- Fixed contact that takes one pole of a slide-in battery in a toy quadcopter.
- Current: 3.4 A in hover, 6.8 A at full thrust.
- Datum: axis of the fixing screw, x toward the battery, z = 0 on the plastic boss it sits on. Sizes in mm.
- Screw: 1.4 thread, head 2.7 across.
- A plastic wall from x 2.75 to 3.95 has a notch 4.2 wide with its floor at z = 0.
- The battery's spring presses upward at x 8.15 with about 1.3 N.
- The battery's slot is 4.9 wide, and open from z -0.7 to 2.3. The battery arrives along x and may be slightly off line.
- Two AWG 22 leads are soldered on behind the screw before fitting.
- 1,000,000 a year.

A flat strip does everything here, so it is blanked and pierced in one press stroke, tumbled and nickel plated. Brass conducts well, solders easily and is stiff enough.

The strip is 4 x 0.6 mm. Beside the 1.7 mm screw hole, 2.3 x 0.6 = 1.4 mm² remains, ample for 6.8 A. The spring bends the strip upward from the edge of the screw head, 6.8 mm away: 1.3 x 6.8³ / (3 x 110,000 x 0.072) = 0.02 mm. The contact pressure therefore hardly changes.

The 4 mm width also fits the notch, which stops the blade from turning about its single screw. The tip runs to x 10 and narrows to 2.4 mm over the last 1.5 mm, so it finds the battery's slot. Full width is kept where the spring rests.

Behind the screw are two 0.85 mm holes for the leads. At least 1 mm of metal remains round each, and the nearer one stays 1 mm clear of the screw head.

The model, in FreeCAD:

```python
"""Contact blade."""

import FreeCAD as App
import Part
from FreeCAD import Vector

SHORT_CLEAR = 1.7
CONTACT_T = 0.6
CONTACT_W = 4

CONTACT_OUTLINE = [
    (-6.2, -CONTACT_W / 2),
    (8.5, -CONTACT_W / 2),
    (10, -CONTACT_W / 2 + 0.8),
    (10, CONTACT_W / 2 - 0.8),
    (8.5, CONTACT_W / 2),
    (-6.2, CONTACT_W / 2),
]
CONTACT_WIRES, CONTACT_WIRE_D = (-4.7, -2.8), 0.85


def upright_edges(shape, x_min, x_max):
    """Edges along the thickness, between x_min and x_max."""
    return [
        e for e in shape.Edges
        if abs(e.BoundBox.ZLength - CONTACT_T) < 0.01 and x_min < e.CenterOfMass.x < x_max
    ]


points = [Vector(x, y, 0) for x, y in CONTACT_OUTLINE]
blade = Part.Face(Part.makePolygon(points + points[:1])).extrude(Vector(0, 0, CONTACT_T))
blade = blade.makeFillet(0.6, upright_edges(blade, -7, 9))
blade = blade.makeFillet(0.4, upright_edges(blade, 9.9, 10.1))

holes = [Part.makeCylinder(SHORT_CLEAR / 2, CONTACT_T)]
for x in CONTACT_WIRES:
    holes.append(Part.makeCylinder(CONTACT_WIRE_D / 2, CONTACT_T, Vector(x, 0, 0)))
for hole in holes:
    blade = blade.cut(hole)

result = blade
Part.show(result)
```
